Greased from the rim, in chips and coolant, two sliding jaws carry a lathe chuck's top jaws; 1,200 are needed a year. With the jaw open, from the spindle axis and back from the chuck face, its guideway is 40 mm wide, 55.5 deep and open at radius 127, with 61 x 15 mm rib slots centred 30.5 deep; a T-groove 12 mm high and 37 wide, behind 14 mm lips with a 17 mm throat, has its floor at radius 15, 3.5 deep, spreads 10° rearward and pulls the jaw in 4.4 mm with 41 kN over 25 mm of length. Above are the top jaw's 1.5 mm x 60° teeth, tips 2.5 mm proud of the face, a nut with 16 mm tongue and 22.5 x 8.5 mm flange, shoulders 8 deep, and a 3 mm cover inside radius 46.5; an M16 safety bolt rises 7 mm from the floor at radius 75.

The hook carries the most, so it comes first. It is 36 mm wide and 12 mm thick on a 16 mm neck. Drillings of 5 mm round its roots and leave two lands 7 mm wide: 41 kN / (2 x 7 x 25 mm) = 117 MPa, sliding. That needs a hard skin on a tough core, so the jaw is milled from 20MnCr5 bar, case-hardened and ground.

Ribs 60 mm wide guide it on their front and rear faces, 15 mm apart, with 0.5 mm free at each edge. The toothed seat is 70.5 mm long, or 47 teeth. Inside it the top steps down to run 0.2 mm under the cover.

The T-slot is closed at its inner end to keep chips out. A slot 18 mm wide and 22.4 mm long in the underside passes the safety bolt with 1 mm to spare at both ends of travel. A nipple sunk in the outer end feeds drillings to the rib faces and the hook.

CAD program (FreeCAD, mm):

```python
"""Master jaw. Origin: outer end, level with the body's face."""

import FreeCAD as App
import Part
from FreeCAD import Vector
from math import atan2, cos, degrees, radians, sin, tan

FIT = 0.01  # master jaws and plunger are ground to fit their own body
WEDGE_PLAY = 0.03
CLEAR = 0.5  # faces that pass without touching
DRILL_POINT = 140
THREADS = {4: (0.7, 3.3), 6: (1, 5), 10: (1.5, 8.5), 12: (1.75, 10.2), 16: (2, 14)}  # metric coarse: pitch, tap drill
BODY_T = 89
WAY_W, WAY_FLOOR = 40, -55.5
RIB_SLOT_W, RIB_T, RIB_Z = 61, 15, -30.5
STOPPER_R = 75
STOPPER_SLOT_W, STOPPER_SLOT_DEPTH = 18, 8.5
WEDGE_ANGLE, STROKE = 10, 25
JAW_STROKE = STROKE * tan(radians(WEDGE_ANGLE))
WEDGE_R = 15  # groove floor at the plunger's front
HOOK_W, HOOK_T, NECK_W, LIP_T = 36, 12, 16, 14
SHOULDER = HOOK_T + LIP_T + CLEAR
ROOT_D, ROOT_OFFSET = 5, 2  # drillings along the slope round every root and give the wheel its run-out
HOOK_ROOTS = [(u, side * (NECK_W / 2 + 1)) for u in (HOOK_T + ROOT_OFFSET, SHOULDER - ROOT_OFFSET) for side in (1, -1)]
LEAD, LEAD_R = 1.5, 3.8  # chamfers that lead the jaw into its way and the hook into its groove; radius at their corners
PITCH, TOOTH_ANGLE, TOOTH_DEPTH, ROOT_GAP = 1.5, 60, 1.05, 0.25
TOOTH_GAP = 2 * TOOTH_DEPTH * tan(radians(TOOTH_ANGLE / 2))
SLOT_W, BOLT_PITCH = 16, 30
SOFT_R, SOFT_Z = 125, 2.5  # heel from the axis, tooth tips above the face
HEEL_TO_BOLT = 30
BOLT_XS = (-HEEL_TO_BOLT, -HEEL_TO_BOLT - BOLT_PITCH)
JAW_R = SOFT_R - PITCH  # outer end from the axis
JAW_L = JAW_R - WEDGE_R
JAW_TOP, JAW_BOTTOM = SOFT_Z + TOOTH_DEPTH - ROOT_GAP, WAY_FLOOR + CLEAR
RIB_W, RIB_CHAMFER = RIB_SLOT_W - 2 * CLEAR, 1
UNDERCUT_W, UNDERCUT_DEPTH = 3, 0.3  # grinding relief at the ribs' roots
SEAT_TEETH = 47
SEAT_CHAMFER = 1.5
SEAT_L = SEAT_TEETH * PITCH
STOPPER_X = STOPPER_R - JAW_R + JAW_STROKE / 2
TEE_W, TEE_TOP, TEE_FLOOR, TEE_CHAMFER = 24, -8, -18.5, 2.5
TEE_END = SOFT_R + BOLT_XS[1] - JAW_R - CLEAR  # centre of its round end
NIPPLE_CBORE_D, NIPPLE_CBORE_DEPTH = 15, 11
NIPPLE_M = 6
NIPPLE_THREAD = 8
GREASE_DEPTH, PORT_D = 64, 3  # main drilling behind the nipple, outlets in the sliding faces
GREASE_BALL_D, GREASE_GROOVE = 6, 0.5  # round grooves that end inside their faces
RIB_FEED_X, RIB_PORT_Y = -38, 23  # cross drilling to both faces of each rib
PLUG_M = 4
PLUG_THREAD = 5.3
ZIGZAG_STEP, ZIGZAG_YS = 7.5, (23.5, 26)
ZIGZAG = [(RIB_FEED_X + i * ZIGZAG_STEP, ZIGZAG_YS[i % 2]) for i in range(-4, 5)]
HOOK_FEED_D, HOOK_FEED_V, HOOK_FEED_DEPTH = 4, -35, 45  # to the wedge, where the plunger covers it all through the stroke
HOOK_PORTS = [(HOOK_FEED_V, side * 14) for side in (-1, 1)]  # through the hook's ears to the faces that pull
WEB_T = 3
STEP_GAP = 0.2
STEP_Z = -WEB_T - STEP_GAP  # the master jaw runs on under the cover
PLUNGER_Z = -WEB_T - CLEAR  # front face in the body


def polygon(points):
    """A face from its corners."""
    return Part.Face(Part.makePolygon(points + points[:1]))


def rounded_square(size, radius, z):
    """Outline of a square with round corners, centred on the z axis."""
    c = size / 2 - radius
    arcs = [Part.makeCircle(radius, Vector(x, y, z), Vector(0, 0, 1), 90 * i, 90 * i + 90)
            for i, (x, y) in enumerate([(c, c), (-c, c), (-c, -c), (c, -c)])]
    edges = []
    for arc, following in zip(arcs, arcs[1:] + arcs[:1]):
        edges += [arc, Part.makeLine(arc.Vertexes[-1].Point, following.Vertexes[0].Point)]
    return Part.Wire(edges)


def point_length(d):
    return d / 2 / tan(radians(DRILL_POINT / 2))


def drilled(d, depth):
    """A drilled hole with its point, from z = 0 down."""
    half = polygon([Vector(0, 0, 0), Vector(0, 0, -depth - point_length(d)), Vector(d / 2, 0, -depth), Vector(d / 2, 0, 0)])
    return half.revolve(Vector(0, 0, 0), Vector(0, 0, 1), 360)


def grease_groove(points):
    """A round groove along the points, in the face at z = 0."""
    radius = GREASE_BALL_D / 2
    points = [Vector(x, y, 0) for x, y in points]
    path = Part.makePolygon(points)
    section = Part.Wire([Part.makeCircle(radius, points[0], points[1] - points[0])])
    groove = path.makePipeShell([section], True, False, 2)  # solid, round corners
    for end, inner in ((points[0], points[1]), (points[-1], points[-2])):
        out = end - inner
        dome = Part.makeSphere(radius, Vector(0, 0, 0), Vector(1, 0, 0), 0, 90, 360)
        dome.rotate(Vector(0, 0, 0), Vector(0, 0, 1), degrees(atan2(out.y, out.x)))
        groove = groove.fuse(dome.translated(end))
    return groove.translated(Vector(0, 0, radius - GREASE_GROOVE))


# section of the wedge: x points out from the groove's floor, z along the slope toward the front
HOOK_PLANE = App.Placement(Vector(-JAW_L, 0, PLUNGER_Z), App.Rotation(Vector(0, 1, 0), -WEDGE_ANGLE))
HOOK_FACE = HOOK_PLANE * App.Placement(Vector(0, 0, 0), App.Rotation(Vector(0, 1, 0), -90))  # x along the slope, z toward the axis
SLANT = 1 / cos(radians(WEDGE_ANGLE))
HOOK_END = (JAW_BOTTOM - PLUNGER_Z) * SLANT  # the hook's rear edge, along the slope
RIB_END = (RIB_Z - PLUNGER_Z - SHOULDER * sin(radians(WEDGE_ANGLE))) * SLANT  # middle of the ribs' inner ends, likewise

width, rib = WAY_W - FIT, RIB_T - FIT
length = JAW_L + CLEAR
ribs = Part.makeBox(length, RIB_W, rib, Vector(-length, -RIB_W / 2, RIB_Z - rib / 2))
ribs = ribs.makeChamfer(RIB_CHAMFER, [e for e in ribs.Edges if e.BoundBox.XLength > 1])
jaw = Part.makeBox(length, width, JAW_TOP - JAW_BOTTOM, Vector(-length, -width / 2, JAW_BOTTOM)).fuse(ribs)
undercuts = [
    Part.makeBox(length, 2 * UNDERCUT_DEPTH, UNDERCUT_W, Vector(-length, y - UNDERCUT_DEPTH, z - UNDERCUT_W / 2))
    for y in (-width / 2, width / 2)
    for z in (RIB_Z - (rib + UNDERCUT_W) / 2, RIB_Z + (rib + UNDERCUT_W) / 2)
]
jaw = jaw.cut(undercuts).removeSplitter()

# step under the cover
jaw = jaw.cut(Part.makeBox(JAW_L, RIB_W, JAW_TOP - STEP_Z, Vector(-SEAT_L - JAW_L, -RIB_W / 2, STEP_Z)))
corners = [e for e in jaw.Edges if abs(e.CenterOfMass.x + SEAT_L) < 0.01 and e.BoundBox.ZLength > 1]
jaw = jaw.makeChamfer(SEAT_CHAMFER, corners)

# T-hook
around = Part.makeBox(JAW_L, RIB_SLOT_W, 2 * BODY_T, Vector(SHOULDER - JAW_L, -RIB_SLOT_W / 2, -BODY_T))
hook = Part.makeBox(HOOK_T - WEDGE_PLAY, HOOK_W, 2 * BODY_T, Vector(WEDGE_PLAY / 2, -HOOK_W / 2, -BODY_T))
neck = Part.makeBox(JAW_L, NECK_W, 2 * BODY_T, Vector(WEDGE_PLAY / 2, -NECK_W / 2, -BODY_T))
roots = [Part.makeCylinder(ROOT_D / 2, 2 * BODY_T, Vector(u, y, -BODY_T)) for u, y in HOOK_ROOTS]
around = around.cut(hook.fuse(neck)).multiFuse(roots).removeSplitter()
jaw = jaw.cut(around.transformed(HOOK_PLANE.toMatrix()))

# lead-ins on the hook's rear edge, and on the inner ends of flanks and ribs
lead = polygon([
    Vector(0, -HOOK_W, HOOK_END + LEAD),
    Vector(0, -HOOK_W, HOOK_END - LEAD),
    Vector(2 * LEAD, -HOOK_W, HOOK_END - LEAD),
]).extrude(Vector(0, 2 * HOOK_W, 0))
jaw = jaw.cut(lead.transformed(HOOK_PLANE.toMatrix()))
lead = Part.makeLoft([
    rounded_square(WAY_W + 2 * LEAD, LEAD_R, 0),
    rounded_square(WAY_W - 2 * LEAD, LEAD_R - 2 * LEAD, -2 * LEAD),
], True, True)
for x in (RIB_END - (RIB_T * SLANT + WAY_W) / 2, RIB_END + (RIB_T * SLANT + WAY_W) / 2):
    for y in (-WAY_W, WAY_W):
        jaw = jaw.cut(lead.translated(Vector(x, y, -SHOULDER)).transformed(HOOK_FACE.toMatrix()))

# T-slot, closed at its inner end against chips
half_tee = [(TEE_W / 2 - TEE_CHAMFER, TEE_FLOOR), (TEE_W / 2, TEE_FLOOR + TEE_CHAMFER),
            (TEE_W / 2, TEE_TOP), (SLOT_W / 2, TEE_TOP), (SLOT_W / 2, JAW_TOP)]
tee = half_tee + [(-y, z) for y, z in reversed(half_tee)]
slot = polygon([Vector(TEE_END, y, z) for y, z in tee]).extrude(Vector(-TEE_END, 0, 0))
round_end = polygon([Vector(TEE_END, y, z) for y, z in [(0, JAW_TOP), (0, TEE_FLOOR)] + half_tee])
round_end = round_end.revolve(Vector(TEE_END, 0, 0), Vector(0, 0, 1), 180)
jaw = jaw.cut(slot.fuse(round_end).removeSplitter())

# serration
tooth = polygon([
    Vector(-TOOTH_GAP / 2, -WAY_W, JAW_TOP),
    Vector(0, -WAY_W, JAW_TOP - TOOTH_DEPTH),
    Vector(TOOTH_GAP / 2, -WAY_W, JAW_TOP),
]).extrude(Vector(0, 2 * WAY_W, 0))
jaw = jaw.cut([tooth.translated(Vector(-i * PITCH, 0, 0)) for i in range(SEAT_TEETH + 1)])

# slot for the stopper
r = STOPPER_SLOT_W / 2
x1, x2 = STOPPER_X - JAW_STROKE / 2, STOPPER_X + JAW_STROKE / 2
outline = Part.Wire([
    Part.LineSegment(Vector(x1, -r, JAW_BOTTOM), Vector(x2, -r, JAW_BOTTOM)).toShape(),
    Part.Arc(Vector(x2, -r, JAW_BOTTOM), Vector(x2 + r, 0, JAW_BOTTOM), Vector(x2, r, JAW_BOTTOM)).toShape(),
    Part.LineSegment(Vector(x2, r, JAW_BOTTOM), Vector(x1, r, JAW_BOTTOM)).toShape(),
    Part.Arc(Vector(x1, r, JAW_BOTTOM), Vector(x1 - r, 0, JAW_BOTTOM), Vector(x1, -r, JAW_BOTTOM)).toShape(),
])
jaw = jaw.cut(Part.Face(outline).extrude(Vector(0, 0, STOPPER_SLOT_DEPTH)))

# nipple and main grease way
nipple = App.Placement(Vector(0, 0, RIB_Z), App.Rotation(Vector(0, 1, 0), 90))
for hole in (
    Part.makeCylinder(NIPPLE_CBORE_D / 2, NIPPLE_CBORE_DEPTH, Vector(0, 0, -NIPPLE_CBORE_DEPTH)),
    drilled(THREADS[NIPPLE_M][1], GREASE_DEPTH),
    Part.makeCylinder(NIPPLE_M / 2, NIPPLE_THREAD, Vector(0, 0, -NIPPLE_CBORE_DEPTH - NIPPLE_THREAD)),
):
    jaw = jaw.cut(hole.transformed(nipple.toMatrix()))

# grease to the ribs: a plugged cross drilling, and a port and a zigzag groove in each face
jaw = jaw.cut(Part.makeCylinder(THREADS[PLUG_M][1] / 2, RIB_SLOT_W,
                                Vector(RIB_FEED_X, -RIB_SLOT_W / 2, RIB_Z), Vector(0, 1, 0)))
rib_faces = (
    App.Placement(Vector(0, 0, RIB_Z + rib / 2), App.Rotation()),
    App.Placement(Vector(0, 0, RIB_Z - rib / 2), App.Rotation(Vector(1, 0, 0), 180)),
)
for side in (1, -1):
    jaw = jaw.cut(Part.makeCylinder(PLUG_M / 2, PLUG_THREAD,
                                    Vector(RIB_FEED_X, side * RIB_W / 2, RIB_Z), Vector(0, -side, 0)))
    jaw = jaw.cut(Part.makeCylinder(PORT_D / 2, RIB_T, Vector(RIB_FEED_X, side * RIB_PORT_Y, RIB_Z - RIB_T / 2)))
    groove = grease_groove([(x, side * y) for x, y in ZIGZAG])
    for face in rib_faces:
        jaw = jaw.cut(groove.transformed(face.toMatrix()))

# grease to the wedge: a groove across the face that opens, and a port through each ear to the face that pulls
jaw = jaw.cut(grease_groove(HOOK_PORTS).transformed(HOOK_FACE.toMatrix()))
feed = drilled(HOOK_FEED_D, HOOK_FEED_DEPTH).translated(Vector(HOOK_FEED_V, 0, 0))
jaw = jaw.cut(feed.transformed(HOOK_FACE.toMatrix()))
for x, y in HOOK_PORTS:
    port = Part.makeCylinder(PORT_D / 2, HOOK_T, Vector(x, y, -HOOK_T))
    jaw = jaw.cut(port.transformed(HOOK_FACE.toMatrix()))

result = jaw.removeSplitter()
Part.show(result)
```
